Two tail surfaces of a drone climb toward each other at 30.5° and need a crown that joins them and carries lift itself. From the aircraft's centre line, their end faces lie 106.6 mm to each side, at equal height and square to the slopes. Both end in the same symmetrical section, 144 mm chord and 13% thick, swept back 17.5° along the slope and set 2° nose down. From each an 8 mm carbon tube projects 25 mm along the sweep, at 14% of the chord, to be bonded in. At 100 km/h the tail as a whole lifts up to 76 N, of which about 13 N falls on this crown by its share of the length. It sits high at the rear, so mass counts. It lives outdoors in sun and rain. Yearly need: 30.

A curve tangent to both slopes needs a radius of 106.6 ÷ sin 30.5° = 210 mm. That avoids a sharp inner corner at the crown, where the two sides would otherwise bend against each other. The section keeps its chord all the way and moves 18 mm aft as it rises 29 mm, which carries the sweep on.

The piece is hollow and curved in two directions, so it is sintered in PA12. Moulds for 30 laminated ones a year would cost more than the pieces.

The skin is 1.1 mm to save mass at the tail. Each end has a 2.5 mm wall as a glue face. Round the carbon tube the section is solid from skin to skin, and the 8.3 mm bore leaves 4 mm of nylon over it at the mouth.

Two holes in each end wall, 10 and 9 mm, let out the powder that the closed skin would trap.

The model, in CadQuery:

```python
"""Tail arch."""

import math
import cadquery as cq

BOND = 0.3  # glue gap on the diameter of a tube in a sintered sleeve
TRAILING_EDGE = 1.2
BOOM_X = 560
BOOM_SIZE = 32
BOOM_BOTTOM = 275
BOOM_Z = BOOM_BOTTOM + BOOM_SIZE / 2
TAIL_SLOPE, TAIL_SWEEP, TAIL_CHORD, TAIL_THICK = 30.5, 17.5, 144, 0.13
TAIL_LEAD_Y = 950
TAIL_INCIDENCE = 2  # nose down, so that the ruddervators trim near neutral in cruise
ARCH_RADIUS = 210
TAIL_ROOT_X = -70
TAIL_TOP_X = -(BOOM_X - ARCH_RADIUS * math.sin(math.radians(TAIL_SLOPE))) / math.cos(math.radians(TAIL_SLOPE))
TAIL_PLACE = cq.Location((BOOM_X, 0, BOOM_Z - 1), (0, 1, 0), TAIL_SLOPE)
END_RIB = 2.5
TAIL_SPAR_D = 8
TAIL_SPAR_AT = 0.14
TAIL_SPAR_SEAT = 24


def rod(a, b, d):
    """A cylinder from a to b."""
    way = b - a
    return cq.Solid.makeCylinder(d / 2, way.Length, a, way)


def surface(station, s, side, wall=0.0):
    """The point at the share s of the chord on the upper (1) or lower (-1) side of a four-digit NACA section, or on its camber line (0)."""
    x, y0, z0, y1, z1, thick, camber, full = station
    chord = y1 - y0
    half = 5 * thick * chord * (0.2969 * math.sqrt(s) - 0.126 * s - 0.3516 * s ** 2 + 0.2843 * s ** 3 - 0.1036 * s ** 4) * (full if side < 0 else 1) + s * TRAILING_EDGE / 2
    line = camber * chord * (1 - ((s - 0.4) / (0.4 if s < 0.4 else 0.6)) ** 2)
    return cq.Vector(x, y0 + s * chord, z0 + s * (z1 - z0) + line + side * (half - wall * (1 + 0.5 * (1 - s) ** 20)))


def curve(points):
    return cq.Edge.makeSpline(points, parameters=list(range(len(points))))


def aerofoil(station):
    points = [surface(station, 1 - math.cos(k * math.pi / 24), 1 if k < 0 else -1) for k in range(-12, 13)]
    return cq.Wire.assembleEdges([curve(points), cq.Edge.makeLine(points[-1], points[0])])


def bay(station, start, end, wall):
    """The room inside a section, between two shares of its chord."""
    upper, lower = ([surface(station, (start ** 0.5 + (end ** 0.5 - start ** 0.5) * k / 9) ** 2, side, wall) for k in range(10)] for side in (1, -1))
    return cq.Wire.assembleEdges([
        curve(upper),
        cq.Edge.makeLine(upper[-1], lower[-1]),
        curve(lower[::-1]),
        cq.Edge.makeLine(lower[0], upper[0]),
    ])


def tail_station(x):
    lead = TAIL_LEAD_Y - x * math.tan(math.radians(TAIL_SWEEP))
    rise = math.tan(math.radians(TAIL_INCIDENCE))
    return (x, lead, -rise * TAIL_CHORD / 2, lead + TAIL_CHORD, rise * TAIL_CHORD / 2, TAIL_THICK, 0, 1)


def arch_places():
    """Where the section at the top of the port slope stands on its way over the arch; it moves aft as it rises."""
    top_z = (TAIL_PLACE * cq.Location((TAIL_TOP_X, 0, 0))).toTuple()[0][2]
    rake = math.tan(math.radians(TAIL_SWEEP)) / math.sin(math.radians(TAIL_SLOPE))
    places = []
    for k in range(9):
        angle = TAIL_SLOPE * (1 - k / 4)
        rise = ARCH_RADIUS * (math.cos(math.radians(angle)) - math.cos(math.radians(TAIL_SLOPE)))
        place = cq.Location((ARCH_RADIUS * math.sin(math.radians(angle)), rake * rise, top_z + rise), (0, 1, 0), angle)
        places.append(place * cq.Location((-TAIL_TOP_X, 0, 0)))
    return places


def arch_loft(section):
    return cq.Workplane(obj=cq.Solid.makeLoft([section.moved(at) for at in arch_places()]))


def rib_holes(station, shares):
    """Powder holes in the end wall at a station."""
    holes = []
    for s in shares:
        centre = surface(station, s, 0)
        d = round(1.1 * (surface(station, s, 1) - surface(station, s, -0) if False else surface(station, s, 1) - centre).Length)
        holes.append(rod(centre - cq.Vector(3, 0, 0), centre + cq.Vector(3, 0, 0), d))
    return holes


TAIL_SPAR = [surface(tail_station(x), TAIL_SPAR_AT, 0) for x in (TAIL_TOP_X - TAIL_SPAR_SEAT, TAIL_ROOT_X + TAIL_SPAR_SEAT)]


def tail_spar_rod(d, more):
    a, b = TAIL_SPAR
    along = (b - a).normalized() * more
    return rod(a - along, b + along, d)


def cut_both(body, tools):
    """Cut tools given in the frame of the port slope, and their twins to starboard."""
    for tool in tools:
        port = tool.moved(TAIL_PLACE)
        body = body.cut(port).cut(port.mirror("YZ"))
    return body


station = tail_station(TAIL_TOP_X)

room = arch_loft(bay(station, 0.025, 0.92, 1.1))
end_wall = cq.Solid.makeBox(END_RIB + 5, 400, 40, cq.Vector(TAIL_TOP_X - END_RIB, 1000, -20))
room = cut_both(room, [end_wall, tail_spar_rod(TAIL_SPAR_D + 11, 2.5)])

arch = arch_loft(aerofoil(station)).cut(room)
arch = cut_both(arch, [tail_spar_rod(TAIL_SPAR_D + BOND, 0.5), *rib_holes(station, (0.34, 0.52))])

result = arch
```
